A scrubbing arm swings 55 degrees on this upright shaft, and the motor's leads run up inside it. Heights are from the top of the carriage that holds the bearings.

Two 6804 bearings, bore 20, sit at −10 to −3 and at 35 to 42; the shaft must not drop through them. The upper inner ring's shoulder is 23.8 across. Below, a clamp ring of bore 20 sits at −17 to −11, and a toothed pulley of bore 20 has its M4 set screw at −30 and ends at −33.5. At the top, the arm's steel hub, bore 20, sits at 168 to 178 with an M5 set screw at 173. A rubber bung for a bore of 14 closes it.

A lip seal for 20 rides on the shaft from 126 to 155; above it there is chemical mist. Torque peaks at 0.45 N m. Set too low, the brush pushes up with 70 N, 155 out. Forty a year.

Mist and a rubbing seal ask for 316L. The shaft is turned from hollow bar and ground where bearings and seal run; the seal's length gets the finest finish, Ra 0.2.

It is a plain 20 tube with a bore of 14, from −34 to 178. A collar of 23, 3 high, rests on the upper bearing's inner ring and stays inside its 23.8 shoulder, so it can't touch the seal or outer ring. At worst 70 N × 155 mm = 10.9 N m bends it; on a section modulus of 597 mm³ that is 18 MPa. Stiffness and the bung set the size, not strength.

The top 11 mm is 0.03 smaller, so the hub slides on. Two flats, 0.5 deep, face the set screws at −30 and 173. They stop the pulley and hub from turning, and keep screw burrs below the round surface. Both ends are chamfered 0.8, which leads the seal on from the top. On its way down its lip also crosses the upper flat, whose edges at 170 and 176 come sharp from the mill and can nick it: deburr them, and push the seal on over one turn of plastic film, 0.05 thick. A thicker sleeve won't pass: the seal sits in a holder of bore 20.2, which leaves 0.1 a side.

The part in FreeCAD (millimetres):

```python
"""Brush shaft."""

import FreeCAD as App
import Part
from FreeCAD import Vector

SLIP_FIT = -0.03
PIVOT_D, PIVOT_BORE, PIVOT_FLAT, PIVOT_TAIL = 20, 14, 9.5, 34
PIVOT_HOUSING_H = 42
PIVOT_COLLAR = (PIVOT_HOUSING_H, PIVOT_HOUSING_H + 3)
PIVOT_BELT_Z = -22
HUB_SCREW = 8
HUB_H = 10
HEAD_Z = 330
HEAD_FOOT = 6
CARRIAGE_TOP = 168


def disc(d, z0, z1):
    return Part.makeCylinder(d / 2, z1 - z0, Vector(0, 0, z0))


def block(x0, x1, y0, y1, z0, z1):
    return Part.makeBox(x1 - x0, y1 - y0, z1 - z0, Vector(x0, y0, z0))


top = HEAD_Z + HEAD_FOOT + HUB_H - CARRIAGE_TOP

shaft = disc(PIVOT_D, -PIVOT_TAIL, top - HUB_H - 1)
shaft = shaft.fuse(disc(PIVOT_D + SLIP_FIT, 0, top))
shaft = shaft.fuse(disc(PIVOT_D + 3, *PIVOT_COLLAR))
shaft = shaft.cut(disc(PIVOT_BORE, -PIVOT_TAIL, top)).removeSplitter()
shaft = shaft.Solids[0]

ends = [e for e in shaft.Edges
        if min(abs(e.CenterOfMass.z + PIVOT_TAIL), abs(e.CenterOfMass.z - top)) < 1e-3]
shaft = shaft.makeChamfer(0.8, ends)

for z in (PIVOT_BELT_Z - HUB_SCREW, top - HUB_H / 2):
    shaft = shaft.cut(block(-PIVOT_D, -PIVOT_FLAT, -5, 5, z - 3, z + 3))

result = shaft
Part.show(result)
```
